This sheet joins the right-hand track cover of a carrier to its hull and carries the cover's screws. Take x forward, y out to the right from the middle, z up from the floor.

Inner side: the hull's wall is at y 345. Its top edge is level at z 537 from x -880 to 450, then falls by 14 degrees to x 908. The sheet's outer face passes through that edge and drops 0.8 for each millimetre outward.

Outer side: it meets the cover's other sheets, also 2 mm steel, along (-880, 401, 492), (450, 401, 492), (500, 386, 492) and (908, 372, 401).

Threaded M8 rails lie beneath. Measured down the sheet from the hull's edge, screws sit at 20 and 51 at x -846 and every 189 up to 288, and at 425. Five more sit at 20, at 33, 139, 245, 351 and 457 along the slope from the knee.

The cover's top reaches out to y 623. Three 6 mm ribs under it, at x -840, -225 and 400, reach in below the rails and end 0.5 from the hull's wall, from z 430 to 484. They bear on the wall when the cover is stepped on.

Someone may step on the cover: 1 kN. It is used outdoors, and we need 60 a year.

The inner and the outer line both change direction at x 450. So the part is a single strip with one short fold of 11 degrees across it, which any press brake can make. I cut it from 2 mm S235, like the sheets that it is welded to.

The level part is about 70 wide, which takes both rows of screws. Ahead of the fold it narrows toward the tip, and one row is left.

The inner edge stops at y 346.6. The sheet is tilted, so its lower corner comes closer, to 0.35 from the hull's wall. The cover is pushed on from the side, as its ribs reach under the rails. Where the welded wall bulges by more than the gap, the edge touches it, and the play in the holes lets the sheet sit up to 0.4 further out. Little dirt gets through.

The 21 holes are 9 for M8. Half a millimetre of play a side takes up the scatter between a welded cover and welded rails. The screws alone can't keep the cover from tipping when someone steps on it. 1 kN at its outer edge, 238 out from the outer row, makes 238 N m. That would bend the 2 mm sheet to 268 MPa even if all 1330 of the level part shared it evenly, and S235 yields at 235. The ribs stop the tipping: they bear on the hull's wall about 72 below that row, with 238 / 0.072 = 3.3 kN. What is left for the sheet and the screws is mainly a pull of about that size, which the two rows along the level part share.

CAD program (build123d, mm):

```python
"""Right pod flange; the pod is the track cover. Here y points to the left, so the part lies at negative y: it is drawn on the left side and mirrored."""

import math
from build123d import *

HULL_Y = 345
DECK_Z = 537
KNEE_X = 450
SLOPE_ANGLE = 14
POD_T = 2
POD_Z = 492
POD_Y = 623
POD_FALL = 0.8  # the flange drops so much a millimetre outward
POD_REAR_X = (-880, -845)
POD_BREAK_X = 575
POD_TIP = (908, 372, 345)
POD_SCREW_X, POD_SCREW_W = [*(-846 + 189 * k for k in range(7)), 425], (20, 51)
NOSE_SCREW_X = [33 + 106 * k for k in range(5)]
SLOPE = Pos(KNEE_X, 0, DECK_Z) * Rot(0, SLOPE_ANGLE, 0)


def meet(a, b, c):
    """The point that three planes share."""
    n = [p.z_dir for p in (a, b, c)]
    return sum((n[k - 2].cross(n[k - 1]) * p.origin.dot(n[k]) for k, p in enumerate((a, b, c))), Vector()) / n[0].dot(n[1].cross(n[2]))


def folded(first, second, t, r):
    """Two flat facets and the bend between them. Each is (plane, corners), from one end of the fold round to the other; the metal lies behind the planes."""
    fold = Axis(first[1][0], first[1][-1] - first[1][0])
    angle = first[0].z_dir.get_angle(second[0].z_dir)
    back, starts, spans = (r + t) * math.tan(math.radians(angle / 2)), [], []
    for plane, corners in (first, second):
        away = plane.z_dir.cross(fold.direction)
        away *= math.copysign(1, away.dot(corners[1] - corners[0]))
        starts.append(fold.position + away * back)
        spans.append([(a + (b - a) * (back / away.dot(b - a)) - fold.position).dot(fold.direction) for a, b in (corners[:2], corners[:-3:-1])])
    span = (max(s[0] for s in spans), min(s[1] for s in spans))
    lines = [[start + fold.direction * s for s in span] for start in starts]
    flats = [Solid.extrude(Face(Wire.make_polygon([a, *corners[1:-1], b])), plane.z_dir * -t) for (plane, corners), (a, b) in zip((first, second), lines)]
    (a, b), n = lines[0], first[0].z_dir
    bend = Solid.revolve(Face(Wire.make_polygon([a, b, b - n * t, a - n * t])), angle, Axis(a - n * (r + t), n.cross(second[0].z_dir)))
    return flats[0].fuse(bend, flats[1]).clean()


def at_x(x):
    return Plane.YZ.offset(x)


def at_y(y):
    return Plane((0, y, 0), z_dir=(0, 1, 0))


def at_z(z):
    return Plane.XY.offset(z)


FLANGE = Plane((0, HULL_Y, DECK_Z), x_dir=(1, 0, 0), z_dir=(0, POD_FALL, 1))
NOSE_FLANGE = Plane((KNEE_X, HULL_Y, DECK_Z), x_dir=SLOPE.x_axis.direction, z_dir=(math.tan(math.radians(SLOPE_ANGLE)), POD_FALL, 1))
POD_TOP = at_z(POD_Z)
POD_NOSE = Plane((POD_BREAK_X, POD_Y, POD_Z), z_dir=(0.22, -0.07, 1))
POD_SCREWS = [FLANGE.location * Pos(x, w) for x in POD_SCREW_X for w in POD_SCREW_W] + [NOSE_FLANGE.location * Pos(x, POD_SCREW_W[0]) for x in NOSE_SCREW_X]
side = -1

edge, knee, rear, tip = at_y(HULL_Y + 1.6), at_x(KNEE_X), at_x(POD_REAR_X[0]), at_x(POD_TIP[0])
main = [meet(FLANGE, edge, knee), meet(FLANGE, edge, rear), meet(FLANGE, POD_TOP, rear), meet(FLANGE, POD_TOP, knee)]
front = [main[0], meet(NOSE_FLANGE, edge, tip), meet(NOSE_FLANGE, POD_NOSE, tip), meet(NOSE_FLANGE, POD_NOSE, POD_TOP), main[-1]]
with BuildPart() as flange:
    add(folded((FLANGE, main), (NOSE_FLANGE, front), POD_T, 2))
    with Locations(POD_SCREWS):
        Hole(4.5, POD_T + 1)
    if side < 0:
        mirror(about=Plane.XZ, mode=Mode.REPLACE)

result = flange.part
```
